- Houses the belt between a slide's screw and the motor below it, and carries the motor. 1,200 a year.
- Datum: screw axis, and the rear face of the slide's end plate, which the box is fixed to. Motor axis 75 below.
- End plate: M4 threads 26 out, 22 above and below the axis; 4 mm dowels 26 out, level with it. It ends 32.5 below the axis.
- Belt 15 wide, its middle 15.5 behind the face, 40.5 over its back. The screw's pulley ends 34 behind the face.
- Motor: on a plate 62.3 wide, 67 high and 7.5 thick, just ahead of the face. It moves up 8 and down 1 to fit and tension the belt, and is clamped by M4 at 27 out, 15 above and below the motor axis. Its pulley has flanges 42 across.
- Two 3 mm pins, 25 out and 34.3 up, hold down the rear end of the slide's top cover, which is pressed up against them.
- A lid of 1.5 mm sheet closes the back over the belt, on four M3 screws 30 out, 33 above and 109 below the screw axis.
- Free depth: 125 below the screw axis.
- Belt pull 100 N at peak, plus tension.

The box has to hold two shafts parallel and let one of them move, so its seats matter more than its shell. I mill it from 6061 and cut the seats for end plate and motor plate in one clamping.

It is 73 wide and 152 high. The belt room, 64 wide, is open at the back; that width takes the clamp screws' 9 mm washers as well as the belt. A 5 mm front wall remains. In it, a 45 wide slot lets the flanged pulley travel 9 mm, and four 4.5 slots do the same for the clamp screws.

Below the end plate, rims reach forward and form a nest 62.5 wide, which guides the motor plate with 0.2 play. A sunk hole in the nest's floor takes a jack screw that draws the motor down.

One dowel enters a round hole and the other a slot, so their spacing needn't be exact. The solid top holds the cover's pins.

The model, in CadQuery:

```python
"""Belt box, in the slide's coordinates.

x runs to the rear, and the end plate's rear face lies at x = 396. z runs up from the underside of the slide's base, and the screw axis lies at y = 0, z = 35.5.
"""

import math
import cadquery as cq

SCREW_Z, BELT_CENTRES = 35.5, 75
MOTOR_Z = SCREW_Z - BELT_CENTRES
PITCH = {3: 0.5, 4: 0.7, 5: 0.8, 6: 1}
CLEARANCE = {3: 3.4, 4: 4.5, 5: 5.5, 6: 6.6}
DRILL_POINT, LEAD_IN, REAM_UNDER, REAM_RUNOUT = 140, 0.5, 0.2, 1.5
DOWEL_D = 4
PIN_PRESS = 0.03
DOWEL_SLOT = (DOWEL_D + 0.03, DOWEL_D + 0.5)  # the far dowel of a pair enters a slot that points at the near one, and only clocks the piece
BASE_L = 385
PLATE_T = 11
PLATE_Z0 = 3
PLATE_X1 = BASE_L + PLATE_T
TOP_Z = 73.5
COVER_SCREW_Y = 25
PIN_D = 3
PIN_L = 12
PIN_Z = 70
PIN_PLAY = 0.4
BOX_W = 73
BOX_H = 152
BOX_L = 48.5
BOX_FOOT_R = 1.5
BOX_STEP_Z = PLATE_Z0 - 0.5
BOX_X1, BOX_Z0 = BASE_L + BOX_L, TOP_Z - BOX_H
NEST_W, NEST_Z0, NEST_Z1, NEST_DEPTH, NEST_R = 62.5, -74.5, 8, 3.5, 4.5
NEST_RIM_Z = -0.5  # the rims' front 3.5 mm ends here, below the underside of the slide's base; the rest rises to BOX_STEP_Z, and the nest is open at the top
ROOM_W, ROOM_Z0, ROOM_Z1, ROOM_R, BOX_WALL = 64, -71, 64, 8.5, 5
PULLEY_WAY = 45
SLACKEN, TIGHTEN = 8, 1  # the motor plate's travel: lifted, it lets the belt slide on over the flanged pulley
ROOM_X, SLOT_Z, SLOT_TRAVEL = PLATE_X1 + BOX_WALL, MOTOR_Z + (SLACKEN - TIGHTEN) / 2, SLACKEN + TIGHTEN
BOX_SCREW_Y, BOX_SCREW_RISE = 26, 22
LID_SCREW_Y, LID_SCREW_Z, LID_THREAD = 30, (-73.5, 68.5), 8.5
MOTOR_X = BASE_L + NEST_DEPTH
MOTOR_PLATE_T = PLATE_X1 - MOTOR_X
CLAMP_SCREW = (27, 15)
JACK_X, JACK_BORE, JACK_BORE_DEPTH = MOTOR_X + MOTOR_PLATE_T / 2, 8, 2.3
SIDES = (-1, 1)
BOX_HOLES = [(s * BOX_SCREW_Y, SCREW_Z + u * BOX_SCREW_RISE) for s in SIDES for u in SIDES]
BOX_DOWELS = [(s * BOX_SCREW_Y, SCREW_Z) for s in SIDES]
COVER_PIN_HOLES = [(s * COVER_SCREW_Y, PIN_Z) for s in SIDES]
COVER_PINS = [(y, z - PIN_PLAY / 2) for y, z in COVER_PIN_HOLES]
LID_HOLES = [(s * LID_SCREW_Y, z) for z in LID_SCREW_Z for s in SIDES]
CLAMP_HOLES = [(s * CLAMP_SCREW[0], SLOT_Z + u * CLAMP_SCREW[1]) for s in SIDES for u in SIDES]


def block(width, x0, x1, z0, z1):
    """A block, centred in y."""
    return (
        cq.Workplane("XY")
        .box(x1 - x0, width, z1 - z0, centered=(False, True, False))
        .translate((x0, 0, z0))
    )


def hole(*steps, mouth=0):
    """The room of a drilled hole from x = 0 to the rear, from steps (diameter, depth), with a chamfered mouth and a drill's point."""
    profile, top = [(0, 0), (0, steps[0][0] / 2 + mouth)], mouth
    for d, depth in steps:
        profile += [(top, d / 2), (depth, d / 2)]
        top = depth
    tip = top + steps[-1][0] / 2 / math.tan(math.radians(DRILL_POINT / 2))
    profile = list(dict.fromkeys(profile + [(tip, 0)]))
    return cq.Workplane("XY").polyline(profile).close().revolve(360, (0, 0, 0), (1, 0, 0))


def pilot_depth(d, depth):
    """How deep a blind thread is drilled."""
    return depth + 3 * PITCH[d]


def reamer_drill(d):
    return round(d - REAM_UNDER, 1)


def blind_thread(d, depth):
    return hole((d, depth), (d - PITCH[d], pilot_depth(d, depth)))


def blind_reamed(d, depth):
    return hole((d, depth), (reamer_drill(d), depth + REAM_RUNOUT), mouth=LEAD_IN)


# rims under the end plate, with rounded lower corners; they are the nest of the motor plate and the motor's own flange
nest = block(NEST_W, BASE_L, PLATE_X1, NEST_Z0, NEST_Z1).edges("|X").fillet(NEST_R)
rims = (
    block(BOX_W, BASE_L, PLATE_X1, BOX_Z0, BOX_STEP_Z)
    .edges("|X and <Z")
    .fillet(BOX_FOOT_R)
    .cut(nest)
    .cut(block(BOX_W, BASE_L, MOTOR_X, NEST_RIM_Z, TOP_Z))
)

# belt room
room = block(ROOM_W, ROOM_X, BOX_X1, ROOM_Z0, ROOM_Z1).edges("|X").fillet(ROOM_R)

box = block(BOX_W, PLATE_X1, BOX_X1, BOX_Z0, TOP_Z).union(rims).cut(room)

# the pulleys' ways and the dowels' holes, all with a lead-in
wall = cq.Workplane("YZ", origin=(PLATE_X1, 0, 0))
box = (
    box.copyWorkplane(wall)
    .pushPoints([(0, SLOT_Z)])
    .slot2D(SLOT_TRAVEL + PULLEY_WAY, PULLEY_WAY, 90)
    .pushPoints([(0, SCREW_Z)])
    .circle(PULLEY_WAY / 2)
    .pushPoints(BOX_DOWELS[:1])
    .circle(DOWEL_D / 2)
    .pushPoints(BOX_DOWELS[1:])
    .slot2D(DOWEL_SLOT[1], DOWEL_SLOT[0])
    .cutBlind(BOX_WALL)
    .edges(cq.selectors.BoxSelector((PLATE_X1 - 1, -30, -70), (PLATE_X1 + 1, 30, 65)))
    .chamfer(LEAD_IN)
)

# slots in which the clamp screws travel, and the box's own screw holes
box = (
    box.copyWorkplane(wall)
    .pushPoints(CLAMP_HOLES)
    .slot2D(SLOT_TRAVEL + CLEARANCE[4], CLEARANCE[4], 90)
    .pushPoints(BOX_HOLES)
    .circle(CLEARANCE[4] / 2)
    .cutBlind(BOX_WALL)
)

# jack screw, from below
foot = cq.Workplane("XY", origin=(JACK_X, 0, BOX_Z0))
box = box.cut(foot.circle(CLEARANCE[4] / 2).extrude(NEST_Z0 - BOX_Z0))
box = box.cut(foot.circle(JACK_BORE / 2).extrude(JACK_BORE_DEPTH))

# cover pins in the front, lid screws in the rear
pin_hole = blind_reamed(PIN_D - PIN_PRESS, PIN_L / 2 + 1)
for y, z in COVER_PINS:
    box = box.cut(pin_hole.translate((PLATE_X1, y, z)))
lid_hole = blind_thread(3, LID_THREAD).rotate((0, 0, 0), (0, 0, 1), 180)
for y, z in LID_HOLES:
    box = box.cut(lid_hole.translate((BOX_X1, y, z)))

result = box
```
